Three small drawers sit in a row in a shallow wall-side cupboard, and this shelf is their roof and a place for books or ornaments, loaded with up to 50 N anywhere. The cupboard's sides are solid oak, 16 thick and 378 apart inside, and may be housed to suit; from the rear plane, the back panel ends at 9, the drawer fronts stand at 117 with knobs 8.5 proud, and the closed door is at 130. Two upright dividers, 6 thick and centred 64 either side of the middle, come up from below to part the drawers, which have only 1 mm of air above them. Twenty are wanted yearly.

Sag matters more than strength here, as the drawers have 1 mm of air. Oak 9 thick and 108 deep, loaded in mid-span, sinks 50 × 378³/(48 × 11,000 × 6,561) = 0.8 mm even if the dividers carry nothing.

The grain runs from side to side. The board is 388 long, so 5 enters each side. Its front is level with the drawer fronts at 117, which leaves the knobs clear of the door.

Two grooves in the underside, 6.2 wide and 3 deep, locate the dividers. They open at the back, so the dividers can slide in from there, and stop 5 short of the front edge. The worst place for the load is over a groove, where 6 of thickness remains: 4,180 Nmm over 108 × 6²/6 is 6.5 MPa, against about 90 at which oak breaks.

The front corners are notched 5 × 10, so the shelf covers the round ends of the housings in the sides.

The model, in FreeCAD:

```python
"""Upper shelf."""

import FreeCAD as App
import Part
from FreeCAD import Vector

BACK = 9
SHELF = 9
DIVIDER = 6
FIT = 0.1
CORNER = 2.5  # radius of routed inside corners
HOUSING, DIVIDER_HOUSING, NOTCH = 5, 3, 10  # depths, and the notch that hides a housing's stopped end
OVER = 50  # run-out of open cuts
CUP_W = 410
CUP_SIDE = 16
CUP_IN = CUP_W - 2 * CUP_SIDE
FITTING_D = 108
BAY_W = (CUP_IN - 2 * DIVIDER) / 3
CUP_BAYS = [side * (BAY_W + DIVIDER) / 2 for side in (-1, 1)]


def about(size, mid=0):
    return mid - size / 2, mid + size / 2


def pocket(places, width, ys, depth):
    """Routed recesses: their corners are round about the cutter's axis."""
    recesses = []
    for x in places:
        box = Part.makeBox(width, ys[1] - ys[0], depth, Vector(x - width / 2, ys[0], 0))
        upright = [e for e in box.Edges if abs(e.tangentAt(e.FirstParameter).z) > 0.9]
        recesses.append(box.makeFillet(CORNER, upright))
    return recesses


def divider_housings(places):
    """Stopped housings for the dividers, open to the back."""
    ys = (-BACK - FITTING_D + NOTCH - 2 * CORNER, OVER)
    return pocket(places, DIVIDER + 2 * FIT, ys, DIVIDER_HOUSING)


inside = CUP_IN
below = CUP_BAYS

width = inside + 2 * HOUSING
board = Part.makeBox(width, FITTING_D, SHELF, Vector(-width / 2, -BACK - FITTING_D, 0))
notches = pocket(about(inside + OVER), OVER, about(2 * NOTCH, -BACK - FITTING_D), SHELF)
board = board.cut(notches + divider_housings(below))

result = board
Part.show(result)
```
